- Five of these stand in a fan over each contact of a three-pole switch, to draw in, split and cool the arc as the blade leaves.
- Radii are from the blade's pivot. The plates lie along these radii, 6 degrees apart, and the blade swings through them.
- The blade is 3 mm thick. Its tip sweeps at 62 mm, and may stand 2 mm to one side. It must never touch a plate.
- Side walls: insulating sheet 1.5 mm thick, 25.5 mm apart inside. Each has one slot a plate, 11 x 1.8 mm, centred on a radius of 60 mm. The finished chute must hold together as a unit before it goes into the switch.
- The side walls cover the fan to a radius of 74 mm.
- Duty: 600 V AC, 60 A, indoors, with brief but intense heat at each opening.
- Fifteen a switch at 2,000 switches makes 30,000 a year.

The plate has to attract the arc, and steel does so because it is magnetic: the arc is pulled into the notch and broken up between the plates. Plain DC01 sheet, 1.5 mm thick, is enough.

- **Notch, 8 mm wide, reaching a radius of 65 mm.** The blade's tip passes with 3 mm in front of it and about 2.4 mm on each side, so a blade that stands 2 mm askew still clears. The mouth has 3 mm chamfers.
- **Body, 25.5 x 23 mm.** It fills the space between the walls from a radius of 50 to 73 mm. 8 mm of steel remains behind the notch, and nearly 9 mm on each side.
- **Tabs, 10 mm long.** They pass through the 11 mm slots and are then spread to 12 mm outside, which locks the chute together without screws.

30,000 a year pay for a small blanking tool. Zinc plating keeps rust off.

The part in build123d (millimetres):

```python
"""Arc plate. Own x is the radius from the blade's pivot. Drawn with its tabs already spread over the side walls; staked = False gives the blank."""

from build123d import *

SHEET = 1.5
BLADE_L = 62
ARC_NOTCH = 8
CHEEK_V = 13.5
ARC_RADII = (50, 73)
ARC_TAB = (55, 65)
staked = True

(inner, outer), half = ARC_RADII, CHEEK_V - SHEET / 2
with BuildPart() as plate:
    with BuildSketch():
        for (x0, x1), wide in ((ARC_RADII, 2 * half), (ARC_TAB, 2 * (half + SHEET + (1.25 if staked else 1.5)))):
            with Locations(((x0 + x1) / 2, 0)):
                RectangleRounded(x1 - x0, wide, 0.8)
        if staked:
            with Locations((sum(ARC_TAB) / 2, 0)), GridLocations(0, 2 * (half + SHEET) + 1.25, 1, 2):
                Rectangle(ARC_TAB[1] - ARC_TAB[0] + 2, 1.25)
        with Locations((inner, 0)):
            SlotOverall(2 * (BLADE_L + 3 - inner), ARC_NOTCH, mode=Mode.SUBTRACT)
        chamfer(vertices().group_by(Axis.X)[0].sort_by(Axis.Y)[1:3], 3)
    extrude(amount=SHEET / 2, both=True)

result = plate.part
```
